This part sits on the tip of a post insulator, under a spring clip that holds one end of a 12 kV fuse, and leads the current to a flat link.

Datum is the insulator's axis, where an M10 thread takes the bolt through clip and plate. The tip is flat and 54 mm across. The clip's foot is up to 27 mm wide. It reaches from 24 mm behind the axis to 15 mm in front, and can be set 14 mm further forward for a longer fuse. The link is 25 mm wide and lies on the same face as the clip. An M8 bolt holds it, 14 mm from its end, and it comes from the front.

The current is under 1 A. The fuse weighs 0.7 kg. Indoor air, some condensation. We use 1,600 a year.

The plate has to seat a clip in either setting and keep the link's end out of its way. With the clip set forward, its foot reaches 15 + 14 = 29 mm from the axis. I put the link's bolt at 52 mm, so the link ends at 38 mm and 9 mm stay free.

The outline follows from that: 30 mm wide, to carry the 27 mm foot and the 25 mm link, and from 24 mm behind the axis to 67 mm in front. The rear edge is flush with the clip's foot in its normal setting. The holes are 11 mm for M10 and 9 mm for M8.

It is copper, 4 mm thick, laser-cut from sheet and left flat, so it needs no tool. The corners have a 4 mm radius. The current is too small to decide the section.

The part in OpenSCAD (millimetres):

```openscad
// Clip plate.

$fn = 96;

FUSE_BOLT = 52;
CLIP_PLATE_T = 4;
CLEAR_8 = 9;
CLEAR_10 = 11;

width = 30;
y_min = -24;
y_max = FUSE_BOLT + 15;
corner_r = 4;
eps = 0.01;

module oblong(us, vs, radius) {
    translate([us[0], vs[0]])
        offset(r = radius)
            offset(delta = -radius)
                square([us[1] - us[0], vs[1] - vs[0]]);
}

module hole(d, spot = [0, 0]) {
    translate([spot[0], spot[1], -eps])
        cylinder(d = d, h = CLIP_PLATE_T + 2 * eps);
}

difference() {
    linear_extrude(height = CLIP_PLATE_T)
        oblong([-width / 2, width / 2], [y_min, y_max], corner_r);
    hole(CLEAR_10);
    hole(CLEAR_8, [0, FUSE_BOLT]);
}
```
